A self-driving robot base has its electrics on a tray that is drawn out to the front. This part closes the front of the welded chassis below the tray and holds the tray shut. Heights are from the ground, widths from the vehicle's mid-plane.

- It stands across the vehicle on the steel floor plate, whose top is at 31 mm. The load plate's underside is at 230.5 mm, and its front needs a prop on each side.
- The tray is 284 mm wide with its underside at 106 mm. Tray, units and leads pass out above this part, up to the load plate.
- The tray's 5 mm lip folds down over the front face. The inside of the bend starts at 98.5 mm. Two M6 screws hold the lip, 55 mm to each side, 84 mm up.
- Two 3 mm guards end on the rear face, 110 mm to each side.
- The loaded tray weighs 6 kg and is braked at 3.4 m/s².
- Room: 400 mm wide.
- 100 a year.

The tray has to leave forward with everything on it, so the plate is a U that is open at the top. I cut it from 5 mm S235 by laser, because it is flat and is welded to a steel floor.

The opening is 290 mm wide, which leaves the tray 3 mm on each side. Its lower edge lies at 98 mm, 0.5 mm under the start of the lip's bend, so the lip can lie flat on the front face. Its corners have 5 mm radii.

At 360 mm overall, a 35 mm leg remains on each side. Both legs reach up to 230.5 mm and prop the load plate.

The two M6 threads are cut straight into the plate. Braking asks only 6 × 3.4 = 20 N of them, and 5 mm of steel gives five turns. Nuts behind the plate could not be reached with the tray in. The threads lie 14 mm under the edge.

CAD program (FreeCAD, mm):

```python
"""Front bulkhead."""

import FreeCAD as App
import Part
from FreeCAD import Vector

SKIN = 1.5
GROUND = 25  # clear under the chassis
BASE_TOP = 238
FLOOR_T = 6
WALL_T = 5
LOAD_T = 6
FLOOR_TOP = GROUND + FLOOR_T
LOAD_Z = BASE_TOP - SKIN - LOAD_T
WALL_Y = 180
DRAWER_Y = 142
DRAWER_Z = 106
DRAWER_BEND = 7.5
DRAWER_SCREWS = [(-55, 84), (55, 84)]

plate = Part.makeBox(2 * WALL_Y, LOAD_Z - FLOOR_TOP, WALL_T, Vector(-WALL_Y, FLOOR_TOP, 0))

opening = Part.makeBox(
    2 * DRAWER_Y + 6, LOAD_Z, WALL_T, Vector(-DRAWER_Y - 3, DRAWER_Z - DRAWER_BEND - 0.5, 0)
)
corners = [e for e in opening.Edges if e.BoundBox.ZLength > WALL_T / 2]
opening = opening.makeFillet(5, corners)

screws = [Part.makeCylinder(6 / 2, WALL_T, Vector(x, y, 0)) for x, y in DRAWER_SCREWS]

result = plate.cut([opening] + screws).removeSplitter()
Part.show(result)
```
